A small drawer in a games box needs a pull for finger and thumb, mounted at the centre of a wooden front 38 mm wide and 29 mm high. An M3 screw comes through from behind and stands 5 mm out of the front; the plates above and below reach 6.8 mm past the front, and the pull may stand out 15 mm at most. The drawer opens at up to 6 N, but someone may press down on the pull with 100 N. It is seen and touched at every game; 1,000 a year.

The fingers must get behind a rim that clears the plates' edges. I make the knob 12 mm long, with its 12.5 mm rim starting 8 mm from the front, just beyond the 6.8 mm lips. Behind the rim it narrows to a 6 mm neck, then widens to a 9 mm collar that bears on the wood. The end is slightly domed and the rim's edges are rounded to 0.8 mm.

It is turned from free-cutting brass C360 and polished. The M3 thread is 6 mm deep for 5 mm of screw, and the tap drill goes to 7 mm.

The neck is the weakest section, since the thread runs through it. With 100 N at the tip, 8.5 mm away, the stress is 850 / 19.9 = 43 MPa, well under the brass's yield.

The model, in CadQuery:

```python
"""Knob."""

import math

import cadquery as cq

KNOB_D, KNOB_L, KNOB_DOME, KNOB_EDGE_R = 12.5, 12, 1.5, 0.8
COLLAR_D, COLLAR_L = 9, 2
NECK_D, KNOB_RIM = 6, 2.5
BOLT_D = 3
BOLT_PITCH = 0.5
KNOB_TAP = 6
KNOB_TAP_DRILL = 7


def knob_section():
    """Half the knob's section: x along it from the drawer front, y the radius."""
    rim = KNOB_L - KNOB_DOME
    cove_r = (COLLAR_D - NECK_D) / 2
    cove_mid = cove_r * math.sqrt(0.5)
    dome_r = (KNOB_DOME**2 + (KNOB_D / 2) ** 2) / (2 * KNOB_DOME)
    dome_mid = math.asin(KNOB_D / 2 / dome_r) / 2
    return (
        cq.Workplane("ZX")
        .polyline([(KNOB_L, 0), (0, 0), (0, COLLAR_D / 2), (COLLAR_L, COLLAR_D / 2)])
        .threePointArc(
            (COLLAR_L + cove_r - cove_mid, COLLAR_D / 2 - cove_mid),
            (COLLAR_L + cove_r, NECK_D / 2),
        )
        .tangentArcPoint((rim - KNOB_RIM, KNOB_D / 2), relative=False)
        .lineTo(rim, KNOB_D / 2)
        .threePointArc(
            (KNOB_L - dome_r * (1 - math.cos(dome_mid)), dome_r * math.sin(dome_mid)),
            (KNOB_L, 0),
        )
        .close()
    )


knob = (
    knob_section()
    .revolve(360, (0, 0, 0), (1, 0, 0))
    .edges()
    .filter(lambda e: e.geomType() == "CIRCLE" and abs(e.radius() - KNOB_D / 2) < 1e-4)
    .fillet(KNOB_EDGE_R)
    .cut(cq.Workplane("XY").circle((BOLT_D - BOLT_PITCH) / 2).extrude(KNOB_TAP_DRILL))
    .cut(cq.Workplane("XY").circle(BOLT_D / 2).extrude(KNOB_TAP))  # M3
)

result = knob
```
